- Pivot of a drone's folding arm; it must leave no end play and give steady friction.
- Datum: mid-height of the moving knuckle, z up.
- Knuckle: 16 mm high, 6 mm reamed bore.
- Fixed fork: lower ear from z = -8 to -15, with a 6 mm bore. Upper ear from z = 8.4 to 15, with a 9 mm bore.
- Under the lower ear: two disc springs, 3.6 mm together when pressed, a 1.6 mm washer and an M6 lock nut 7 mm high.
- The springs must press the knuckle onto the lower ear with 3.4 kN, without squeezing the upper ear.
- Something must hold it while the nut is turned, from above.
- The arm swings 132° by hand. Rain and farm chemicals.
- 800 a year.

The spring force has to reach the knuckle and bypass the upper ear. So the pin has a head that passes through the ear's 9 mm bore and stands on the knuckle at z = 8. The head is 8.97 mm across and slides in that bore, so the ear still guides it. The shank is 5.97 mm, for a close fit in the reamed bores.

I turn it from 420 stainless, which resists rain and is strong enough for a small thread. On the M6 stress area of 20.1 mm², 3.4 kN gives 169 MPa. Under the head it presses on about 35 mm², or 97 MPa on the knuckle.

The thread starts at z = -18, just above the bottom of the pressed springs, so the nut can always tighten them. The end at z = -30 stands nearly 3 mm out of the nut. Two milled flats, 7 mm across and 4 mm high, rise above the upper ear for a spanner.

The part in OpenSCAD (millimetres):

```openscad
// Hinge pin. Its head stands on the knuckle; the flats hold it while the nut is tightened.

$fn = 96;

LEAD_IN = 0.5;
PIN_D = 6;
LUG_W = 30;
KNUCKLE_W = 16;
PIN_HEAD_D = 9;
PIN_PLAY = 0.03;
PIN_FLATS = 7;
PIN_FLATS_H = 4;
PIN_END = -30;
eps = 0.01;

shank = PIN_D - PIN_PLAY;
head = PIN_HEAD_D - PIN_PLAY;
seat = KNUCKLE_W / 2;
top = LUG_W / 2 + PIN_FLATS_H;

// A solid of revolution from (diameter, place along the axis) corners.
module turned(points) {
    rotate_extrude()
        polygon([for (p = points) [p[0] / 2, p[1]]]);
}

module pin() {
    difference() {
        turned([
            [0, PIN_END],
            [shank - 1.5, PIN_END],
            [shank, PIN_END + 0.75],
            [shank, seat],
            [head, seat],
            [head, top - LEAD_IN],
            [head - 2 * LEAD_IN, top],
            [0, top]
        ]);
        for (side = [-1, 1])
            translate([side * (PIN_FLATS + PIN_HEAD_D) / 2, 0, LUG_W / 2 + (PIN_FLATS_H + eps) / 2])
                cube([PIN_HEAD_D, PIN_HEAD_D, PIN_FLATS_H + eps], center = true);
    }
}

pin();
```
